We need the top skin of a removable lid for a tracked target carrier, covering nose, top and tail. Measure back from the nose and up from the ground.

The lid is 430 mm wide, 670 long and 280 high, on side walls. A 30 kg target lifter bolts on with four M8 as a diamond on a 110 mm circle, centred 199 mm back, with a channel beneath. The battery and its straps, 260 × 146 mm, lift out at 379. Its hatch is 388 × 220 mm, centred at 399, with M4 screws at 360 × 148. Motor screws at 484 and 608 mm back, 160 mm either side of centre, need a spanner; three M5 screws at the tail hold a cover over the rear pair.

Track adjusters behind the nose take a 6 mm key, 105 mm up and 185 either side. The tub's back wall is at 668 mm; its switches reach up to 223 mm, and its three M5 nuts at 238 mm, on centre and 175 either side, take the screws that hold the lid's tail. Hand load 300 N; rain; 100 a year.

One sheet of 2 mm 5052-H32, laser-cut and folded four times, gives nose, top and tail without a seam across the top. The nose stands upright from 78 to 191 mm, then slopes at 37° to the deck. At the tail a 45° facet gives the rear cover's three M5 screws a seat that they can pull against.

The front opening is 336 × 190 mm with 20 mm corners. It passes the strapped battery and reaches the front motor screws. A second, 380 × 72 mm, reaches the rear ones. The 64 mm strip between them needs a beam beneath.

Slots of 11 × 27 mm in the nose admit the adjusters' key. The rear lip stops at 226 mm, just above the switches, and runs on down both corners as 22 mm strips that cover the joint with the back wall. Cut edges are brushed while the sheet is flat.

The part in build123d (millimetres):

```python
"""Deck. Y runs to the rear from an origin 398 behind the nose; Z runs up from the ground."""

from build123d import *

SIDES = (1, -1)
ALU, ALU_BEND = 2, 2
CLEARANCE = {4: 4.5, 5: 5.5, 6: 6.6, 8: 9, 10: 11}
WIDE_CLEARANCE = {5: 6.5, 6: 7.5}  # between folded or welded pieces
CLINCH = {4: (5.4, 7.9, 2), 5: (6.4, 8.7, 2)}  # shank, body, height
HULL_HALF, DECK_Z = 215, 280
NOSE_Y, NOSE_EDGE_Z, NOSE_FOOT_Z, FOLD_Y = -398, 191, 78, -280
TAIL_Y, TAIL_FACET = 272, 26
LIP_Z, TAIL_LAP = 226, 22  # the lip runs down both corners, over the back wall
SKIRT_Z = 138
SLOT_X, SLOT_Z, SLOT_W, SLOT_H = 185, 107, 11, 27
MOUNT_Y, MOUNT_PCD, MOUNT_HOLE = -199, 110, 10
HATCH_Y = 1
HATCH_SCREWS = (360, 148)
OPENING = (336, 190, 20)  # width, length, corner radius
SERVICE_Y, SERVICE = 196, (380, 72)  # opening under the rear cover
OPENING_R = 10
TAIL_SCREWS_X = (-175, 0, 175)
LIP_SCREW_Z = 238
DECK_LINE = [(NOSE_Y, NOSE_FOOT_Z), (NOSE_Y, NOSE_EDGE_Z), (FOLD_Y, DECK_Z), (TAIL_Y - TAIL_FACET, DECK_Z), (TAIL_Y, DECK_Z - TAIL_FACET), (TAIL_Y, SKIRT_Z)]
FACET = Plane((0, TAIL_Y - TAIL_FACET / 2, DECK_Z - TAIL_FACET / 2), x_dir=(1, 0, 0), z_dir=(0, 1, 1))


def offset_line(line, t):
    """The polyline moved t to its left, with mitred corners."""
    ways = [(Vector(b) - Vector(a)).normalized() for a, b in zip(line, line[1:])]
    lefts = [Vector(-w.Y, w.X) for w in (ways[0], *ways, ways[-1])]
    return [tuple(Vector(p) + (a + b) * (t / (1 + a.dot(b))))[:2] for p, a, b in zip(line, lefts, lefts[1:])]


def outline(points, radii=()):
    """A polygon; radii rounds the corners that it lists as (point, radius)."""
    area = sum(a[0] * b[1] - a[1] * b[0] for a, b in zip(points, [*points[1:], points[0]]))
    with BuildSketch() as sketch:
        Polygon(*(points if area > 0 else points[::-1]), align=None)
        for corner, radius in radii:
            fillet(sketch.vertices().sort_by_distance(corner)[0], radius)
    return sketch.sketch


def folded(line, t, r):
    """Section of a sheet that lies t to the left of a polyline (negative: to the right), bent at r inside."""
    other, radii = offset_line(line, t), []
    for a, b, c, twin in zip(line, line[1:], line[2:], other[1:]):
        hollow_side = (Vector(b) - Vector(a)).cross(Vector(c) - Vector(b)).Z * t > 0
        radii += [(b, r + abs(t) * hollow_side), (twin, r + abs(t) * (not hollow_side))]
    return outline(line + other[::-1], radii)


with BuildPart() as deck:
    extrude(Plane.YZ * folded(DECK_LINE, -ALU, ALU_BEND), amount=HULL_HALF, both=True)
    with BuildSketch(Plane.XY.offset(DECK_Z)):
        with Locations((0, MOUNT_Y)), PolarLocations(MOUNT_PCD / 2, 4):
            Circle(MOUNT_HOLE / 2)
        with Locations((0, HATCH_Y)):
            RectangleRounded(*OPENING)
            with GridLocations(*HATCH_SCREWS, 2, 2):
                Circle(CLEARANCE[5] / 2)
        with Locations((0, SERVICE_Y)):
            RectangleRounded(*SERVICE, OPENING_R)
    extrude(amount=-ALU, mode=Mode.SUBTRACT)
    with BuildSketch(Plane.XZ.offset(-NOSE_Y)):
        with Locations([(side * SLOT_X, SLOT_Z) for side in SIDES]):
            SlotOverall(SLOT_H, SLOT_W, rotation=90)
    extrude(amount=-ALU, mode=Mode.SUBTRACT)
    with BuildSketch(FACET):
        with Locations([(x, 0) for x in TAIL_SCREWS_X]):
            Circle(CLINCH[5][0] / 2)
    extrude(amount=-ALU, mode=Mode.SUBTRACT)
    with BuildSketch(Plane.XZ.offset(-TAIL_Y)):
        with Locations([(x, LIP_SCREW_Z) for x in TAIL_SCREWS_X]):
            Circle(WIDE_CLEARANCE[5] / 2)
        with Locations((0, SKIRT_Z)):
            RectangleRounded(2 * (HULL_HALF - TAIL_LAP), 2 * (LIP_Z - SKIRT_Z), OPENING_R)
    extrude(amount=ALU, mode=Mode.SUBTRACT)

result = deck.part
```
